- The rod to be sealed is square: 12.5 mm across flats with 1 mm corner radii, chromed. It slides 125 mm at up to 500 mm/s.
- The seal sits in a hub that swivels with the rod, so rod and seal don't turn against each other.
- Datum: the shoulder at the open end of its seat. From there the seat is 21.5 mm in diameter and 5.5 long, up to the face of a bronze liner; its last 1 mm opens to 22.
- That face has two holes, 2.2 mm in diameter and 3 deep, 9.4 mm to either side of the axis, in line with the rod's flats.
- Behind the shoulder a room of 19.5 mm diameter and 3 mm length is free.
- Air at up to 8 bar comes from the liner's side; workshop dust from the other.
- Greased for life. 1,500 a year.

No standard ring fits a square rod, so this one is injection-moulded in TPU of 90 Shore A: round outside, square inside, with corners that follow the rod's radii.

Two lips face the air, with a groove between them, so that pressure spreads one onto the rod and the other onto the seat. When free, the inner lip is 0.25 mm tight on each flat, and the outside grows to 22 mm, up to 0.19 mm a side over its seat. The inner lip ends 0.4 mm short of the liner and has a lead-in for the rod.

A wiper, 2 mm long and 0.15 mm tight, reaches through the shoulder into the free room and keeps dust out.

Two pegs, 2 mm in diameter and 2 long, enter the liner's holes and hold the square in line with the rod. The mould is fed through a peg's tip, away from every sealing edge.

The model, in CadQuery:

```python
"""Square seal. Round outside, square inside: two lips toward the liner, the inner one with a lead-in, and a wiper toward the open end."""

import cadquery as cq

square, square_corner = 12.5, 1  # the rod, across flats, and its corner radius
square_seal_d, square_seal_w, square_squeeze, square_relief = 21.5, 5.5, 0.25, 0.1  # 90 Shore A
square_lip_end = square_seal_w - 0.4
wiper_len = 2
wiper_squeeze = 0.15
peg_d = 2
peg_len = 2
peg_r = 9.4

peg_spots = [(peg_r, 0), (-peg_r, 0)]


def round_square(*rows):
    """A body through sections that follow the square rod's flats and corners: rows of (x, how far outside the rod)."""
    sections = [
        cq.Sketch()
        .rect(square + 2 * out, square + 2 * out)
        .vertices()
        .fillet(square_corner + out)
        .moved(cq.Location(cq.Vector(0, 0, x)))
        for x, out in rows
    ]
    return cq.Workplane("YZ").placeSketch(*sections).loft(ruled=True)


middle, tip = square_seal_w / 2, square_lip_end
pegs = (
    cq.Workplane("YZ")
    .workplane(offset=square_seal_w)
    .pushPoints(peg_spots)
    .circle(peg_d / 2)
    .extrude(peg_len)
)
seal = (
    cq.Workplane("XY")
    .polyline(
        [
            (0, 0),
            (square_seal_w, 0),
            (square_seal_w, square_seal_d / 2 + square_squeeze),
            (0, square_seal_d / 2 - square_relief),
        ]
    )
    .close()
    .revolve(360, (0, 0, 0), (1, 0, 0))
    .union(round_square((-wiper_len, 0.4), (0, 1)))
    .cut(
        round_square(
            (-wiper_len, -wiper_squeeze),
            (0, square_relief),
            (middle, square_relief),
            (tip - 0.8, -square_squeeze),
            (tip, 0),
        )
    )
    .cut(round_square((tip, 1), (square_seal_w, 1)))
    .cut(
        round_square((middle, 1.5), (square_seal_w, 1.7)).cut(
            round_square((middle, 0.9), (square_seal_w, 0.5))
        )
    )
    .union(pegs)
)

result = seal
```
